A satellite receiver stands on a short mast beside a drone's hub. This part joins the mast to the hub's side wall, and the mast has to come off from outside with one key.

- Wall: flat, plastic, leaning 1.5° inward toward its foot. Two M3 threads are set in it, level with each other and 22 mm apart.
- Mast: carbon tube, 12 mm outside, 74 mm long, bonded in. It stands upright, midway between the threads, with its axis 16 mm out from the wall at their height.
- Load: about 50 g at the top in a 4 g shock, 2 N acting 77 mm above the threads.
- Outdoor use, sun and rain.
- 1,200 a year.

The load is small: 2 N x 77 mm = 0.15 N m. On a foot 18 mm high that pries at the two screws with about 17 N in all. Moulding therefore sets the shape more than strength does, and PA6-GF30 is ample.

The bracket is a cup for the mast, two ribs of 2.2 mm and a foot plate of 30 x 18 x 3 mm. It is moulded upright, so the core that forms the cup also forms the foot's back. That back leans by 1.5°, which makes the mast stand plumb on the leaning wall.

The cup is 15.5 mm deep over a 2.5 mm floor, on which the mast stands. It is 12.4 mm wide at its mouth and tapers slightly, leaving a thin gap for glue. It is slim enough for the screws to go in straight past both sides. Their holes lie across the mould's opening, so they are drilled in a jig afterwards.

CAD program (FreeCAD, mm):

```python
"""Mast bracket."""

import math
import FreeCAD as App
import Part
from FreeCAD import Vector

CLEAR = {3: 3.4, 4: 4.5}  # clearance holes
HUB_DRAFT = 1.5
MAST_SCREW = 11
MAST_D = 12
MAST_OFF = 16
BRACKET_W, BRACKET_H, BRACKET_T, BRACKET_WEB_X, BRACKET_WEB_T = 30, 18, 3, 5, 2.2


def tan(degrees):
    return math.tan(math.radians(degrees))


SIDES = (-1, 1)


def inset(points, by):
    """An anticlockwise outline with each edge moved inward by its own amount."""
    lines = []
    for (x0, y0), (x1, y1), d in zip(points, [*points[1:], points[0]], by):
        length = math.hypot(x1 - x0, y1 - y0)
        nx, ny = (y0 - y1) / length, (x1 - x0) / length
        lines.append((nx, ny, nx * x0 + ny * y0 + d))
    return [((c * e - b * f) / (a * e - b * d), (a * f - c * d) / (a * e - b * d)) for (a, b, c), (d, e, f) in zip([lines[-1], *lines], lines)]


def faceted(points, z0, z1, leans):
    """A body on an outline at z = 0, whose sides lean inward as they rise."""
    leans = leans if isinstance(leans, list) else [leans] * len(points)
    wires = []
    for z in (z0, z1):
        corners = [Vector(x, y, z) for x, y in inset(points, [k * z for k in leans])]
        wires.append(Part.makePolygon(corners + corners[:1]))
    return Part.makeLoft(wires, True, True)


def taper(d, z0, z1, draft):
    """A round boss or core pin that is d across at z0 and narrows down to z1."""
    height = z0 - z1
    return Part.makeCone(d / 2 - height * tan(draft), d / 2, height, Vector(0, 0, z1))


def bore(d, depth):
    """A drilled hole that runs down from the origin."""
    return Part.makeCylinder(d / 2, depth + 1, Vector(0, 0, -depth))


def mast_seat():
    return taper(MAST_D + 0.4, BRACKET_H / 2, 2.5 - BRACKET_H / 2, 0.5)


def bracket_blank():
    """Stands upright; the mast's axis is z, and its foot leans like the hub's wall."""
    half, draft = BRACKET_H / 2, -tan(0.6)
    foot = [(-BRACKET_W / 2, -MAST_OFF), (BRACKET_W / 2, -MAST_OFF), (BRACKET_W / 2, BRACKET_T - MAST_OFF), (-BRACKET_W / 2, BRACKET_T - MAST_OFF)]
    bracket = taper(MAST_D + 4.2, half, -half, 0.6)
    for side in SIDES:
        x0, x1 = (side * BRACKET_WEB_X + s * BRACKET_WEB_T / 2 for s in SIDES)
        bracket = bracket.fuse(faceted([(x0, 1 - MAST_OFF), (x1, 1 - MAST_OFF), (x1, -3.5), (x0, -3.5)], -half, half, draft))
    bracket = bracket.fuse(faceted(foot, -half, half, [tan(HUB_DRAFT), draft, -tan(HUB_DRAFT), draft]))
    return bracket.removeSplitter().cut(mast_seat())


BRACKET_HOLES = [
    App.Placement(Vector(s * MAST_SCREW, -MAST_OFF, 0), App.Rotation(Vector(1, 0, 0), -90 - HUB_DRAFT))
    * App.Placement(Vector(0, 0, BRACKET_T), App.Rotation())
    for s in SIDES
]

bracket = bracket_blank()
for hole in BRACKET_HOLES:
    bracket = bracket.cut(bore(CLEAR[3], BRACKET_T + 0.5).transformed(hole.toMatrix()))

result = bracket.removeSplitter()
Part.show(result)
```
